- This plate carries the front pivots of a pressure gauge's gear movement and fixes the movement to the gauge's socket.
- Datum: spindle axis, x right, y up, in mm.
- Pivots, 2.15 across: spindle at (0, 0), arbor at (26.19, 10.05). Their shoulders, about 2.7 across, face the plate's back. They need 0.03 to 0.1 of play.
- Pillars with 2.0 pegs: (-11.67, -4.48) and (16.56, 0.83). They join the plate to a second one behind.
- Socket: flat seat from y -36.8 up to -27.0, with M3 threads at (±6.5, -33). The pan heads are 5.6 across and 2.4 high.
- The dial's back lies 3.6 in front of that seat.
- Load: the link drives the train with 0.21 N. A spring holds all play to one side.
- Runs in glycol, -10 to 50 °C.
- 20,000 plates a year.

Six holes in one flat plane define this part, so I stamp it from brass strip. Brass C260 blanks cleanly and makes a good bearing for the pivots in glycol.

The thickness is 1 mm. With 2.4 mm screw heads on top, that fills 3.4 of the 3.6 mm under the dial; a plate of 1.3 mm would push the heads into it.

The two pivot holes are reamed to 2.2 mm in one jig, because their spacing sets the gear mesh. That gives 0.05 mm of play and leaves a ring about 0.25 mm wide for each shoulder to run against. The pillar holes are 2.1 mm and the screw holes 3.2 mm.

The outline is a four-sided figure through the left pillar, both screws and the arbor, carried 3.3 mm beyond their centres with round corners. This supports the whole 5.6 mm screw head and leaves at least 1.7 mm of metal beside every hole. The lower edge ends 0.5 mm above the foot of the socket's seat.

CAD program (CadQuery, mm):

```python
"""Front plate."""

from math import cos, radians, sin
import cadquery as cq

M3_HOLE = 3.2
SCREW_X = 6.5
MOUNT_Y = -33
MODULE = 0.3
PINION_TEETH = 11
SECTOR_TEETH = 176
SECTOR_A = 21
SECTOR_REST = -4.5 * 360 / SECTOR_TEETH
SPOKE_W = 2.4
OVERRUN, STOP_ARM = 19.2, 13  # the sector's swing until its spoke meets the second pillar, and where
PLATE_T = 1
FRONT_EDGE = 3.3
PILLAR_D = 3.5
PEG_D = 2
PIVOT_HOLE = 2.2
STAKE_PLAY = 0.1
HAIR_T = 0.1
HAIR_R = 4.4
HAIR_PITCH = 0.9
HAIR_ARCS = 15


def polar(r, angle):
    return cq.Vector(r * cos(radians(angle)), r * sin(radians(angle)))


ARBOR = polar(MODULE * (PINION_TEETH + SECTOR_TEETH) / 2, SECTOR_A)
HOOK_R = (PILLAR_D + HAIR_T) / 2
HAIR_RADII = [HAIR_R + i * HAIR_PITCH / 2 for i in range(HAIR_ARCS)]
STOP_A = SECTOR_A + SECTOR_REST + OVERRUN
PILLARS = [polar(-HAIR_RADII[-1] - HOOK_R, SECTOR_A),
           ARBOR - polar(STOP_ARM, STOP_A) - polar((SPOKE_W + PILLAR_D) / 2, STOP_A + 90)]
MOUNTS = [cq.Vector(x, MOUNT_Y) for x in (-SCREW_X, SCREW_X)]
edge = FRONT_EDGE
mounts = MOUNTS

sheet = (
    cq.Workplane("XY")
    .polyline([PILLARS[0], *mounts, ARBOR])
    .close()
    .offset2D(edge)
    .extrude(PLATE_T)
)
for d, places in ((PIVOT_HOLE, [(0, 0), ARBOR]), (PEG_D + STAKE_PLAY, PILLARS), (M3_HOLE, mounts)):
    sheet = sheet.faces(">Z").workplane(origin=(0, 0, 0)).pushPoints(places).hole(d)

result = sheet
```
